A survey drone's nose opens upward for its batteries, and this part closes the opening flush with the painted skin; 60 are needed a year. In millimetres aft of the nose tip and above the belly datum, the opening's side view runs from the top at about (46, 121) through (55, 102), (110, 102) and (177, 111), rounded at 6, 300 and 6 mm, to the top at about (211, 195), alike on both flanks, with a ledge 6 mm wide and 1.15 mm deep all round. The nose is an oval, widest at height 76: at stations 60, 110 and 180 it is 87, 122 and 154 mm wide and its top lies at 131, 160 and 187; a lug with an M3 thread waits 1.35 mm under the surface at (121, 122) on each flank, crews open the nose outdoors at every battery change, and launch brings 10 g.

The hatch has to continue a doubly curved nose, weigh little and come off often. I form it from ABS sheet and trim it on the router, because one simple mould gives the whole curve. Its lower edges lie at heights 102 to 111, above the nose's widest line at 76. The shape therefore only narrows upward, and it lifts off both the mould and the aircraft.

It is 1 mm thick. On a ledge 1.15 mm deep that leaves 0.15 mm, so paint or a speck of dirt does not make it stand proud. A gap of 0.5 mm all round takes up trimming error.

The hatch reaches down both flanks and is stiff by its double curvature, so one screw a side is enough. The two holes are 3.4 mm for M3 and are drilled in a jig, square to the surface, so that they meet the lugs' threads.

CAD program (CadQuery, mm):

```python
"""Nose hatch."""

import math
import cadquery as cq

M3_CLEAR = 3.4
HULL = [
    (0, 1, 75, 77, 76, 2, 2),
    (1, 3.5, 73, 79.5, 76, 2, 2),
    (3, 6.5, 70.5, 83, 76, 2, 2),
    (10, 13.5, 63.5, 92, 76, 2, 2),
    (30, 27.5, 51.5, 110, 76, 2, 2.1),
    (60, 43.5, 40, 131, 76, 2, 2.2),
    (110, 61, 28, 160, 76, 2.05, 2.4),
    (180, 77, 18, 187, 76, 2.2, 2.7),
    (260, 87, 11, 204, 76, 2.45, 3),
    (340, 92, 7, 209, 76, 2.65, 3.2),
    (420, 93, 5, 207, 74, 2.65, 3.3),
    (500, 91, 4, 197, 70, 2.5, 3.3),
    (580, 86, 4, 180, 62, 2.3, 3.3),
    (660, 78, 6, 152, 52, 2.15, 3.2),
    (740, 70, 7, 117, 44, 2.1, 3),
    (820, 62, 7, 84, 37, 2.1, 3),
    (880, 56, 7, 60, 32, 2.3, 3),
    (915, 52, 8, 45, 28, 2.5, 3),
    (935, 44, 13, 36, 25, 2.5, 2.8),
    (945, 28, 19, 30, 25, 2.4, 2.4),
]
HULL_END = HULL[-1][0]
HULL_DRAFT = 0.03  # each half leans in from the centre seam
SHELL = 1
COVER_GAP = 0.5
HATCH, HATCH_RADII = [(31, 154), (55, 102), (110, 102), (177, 111), (220, 218)], [6, 300, 6]
HATCH_SCREW = (121, 122)


def hull_row(x):
    """The hull's sizes at station x, on smooth curves through its rows."""
    spread = lambda s: math.sqrt(max(s, 0)) - math.sqrt(HULL_END + 3 - s)  # opens out the round ends
    knots = [spread(row[0]) for row in HULL]
    k = min(max(sum(knot <= spread(x) for knot in knots) - 1, 0), len(knots) - 2)

    def slope(i, j):
        steps = [(knots[n + 1] - knots[n], HULL[n + 1][j] - HULL[n][j]) for n in (i - 1, i) if 0 <= n < len(knots) - 1]
        return sum(rise / run**2 for run, rise in steps) / sum(1 / run for run, _ in steps)

    h = knots[k + 1] - knots[k]
    t = (spread(x) - knots[k]) / h
    return [(1 - t) ** 2 * ((1 + 2 * t) * HULL[k][j] + t * h * slope(k, j)) + t**2 * ((3 - 2 * t) * HULL[k + 1][j] + (t - 1) * h * slope(k + 1, j))
            for j in range(1, 7)]


def hull_point(x, turn):
    """The starboard skin at station x, turn degrees round from the keel to the spine."""
    half, keel, spine, mid, above, below = hull_row(x)
    out, down = math.sin(math.radians(turn)), math.cos(math.radians(turn))
    power, high = (below, mid - keel) if down > 0 else (above, spine - mid)
    full = (abs(out) ** power + abs(down) ** power) ** (-1 / power)
    y = half * full * out
    return cq.Vector(x, y, mid - (high - HULL_DRAFT * y) * full * down)


def hull_normal(x, turn):
    return (hull_point(x, turn + 0.5) - hull_point(x, turn - 0.5)).cross(hull_point(x + 0.02, turn) - hull_point(x - 0.02, turn)).normalized()


def hull_seat(x, z):
    """A plane on the starboard skin at station x and height z, its z axis outward and its x axis level and aft."""
    low, high = 0, 180
    while high - low > 0.001:
        turn = (low + high) / 2
        low, high = (turn, high) if hull_point(x, turn).z < z else (low, turn)
    out = hull_normal(x, turn)
    return cq.Plane(hull_point(x, turn), cq.Vector(out.y, -out.x, 0), out)


def hull_wire(x, inset=0):
    """The section at station x, inset from the skin."""
    points = []
    for turn in range(0, 181, 12):
        source = x
        for _ in range(5 if inset else 1):
            point = hull_point(source, turn) - hull_normal(source, turn) * inset
            source = min(max(source + 0.8 * (x - point.x), 0.05), HULL_END)
        points.append(cq.Vector(x, point.y if turn % 180 else 0, point.z))
    ways = [cq.Vector(0, 1, HULL_DRAFT) * points[1].y, cq.Vector(0, -1, HULL_DRAFT) * points[-2].y]
    half = cq.Edge.makeSpline(points, tangents=ways, parameters=list(range(len(points))), scale=False)
    return cq.Wire.assembleEdges([half, half.mirror("XZ")])


def hull(inset=0, start=0, end=HULL_END):
    """The fuselage as a solid between two stations; its sections crowd toward nose and tail."""
    first, last = (math.acos(1 - 2 * x / HULL_END) for x in (start, end))
    count = max(6, round((last - first) * 12))
    between = [HULL_END * (1 - math.cos(first + (last - first) * k / count)) / 2 for k in range(1, count)]
    return cq.Workplane(obj=cq.Solid.makeLoft([hull_wire(x, inset) for x in (start, *between, end)]))


def opening(corners, radii, inset=0):
    """Hatch opening as a prism right through the fuselage."""
    prism = cq.Workplane("XZ", origin=(0, 120, 0)).polyline(corners).close().offset2D(-inset).extrude(240)
    for (x, z), radius in zip(corners[1:-1], radii):
        prism = prism.edges("|Y").edges(cq.selectors.NearestToPointSelector((x, 0, z))).fillet(radius - inset)
    return prism


screw_hole = cq.Workplane(hull_seat(*HATCH_SCREW)).cylinder(8, M3_CLEAR / 2)

# The piece of the hull's skin that closes the opening
hatch = (
    hull()
    .intersect(opening(HATCH, HATCH_RADII, COVER_GAP))
    .cut(hull(SHELL, 4 * SHELL, HULL_END - SHELL))
    .cut(screw_hole)
    .cut(screw_hole.mirror("XZ"))
)

result = hatch
```
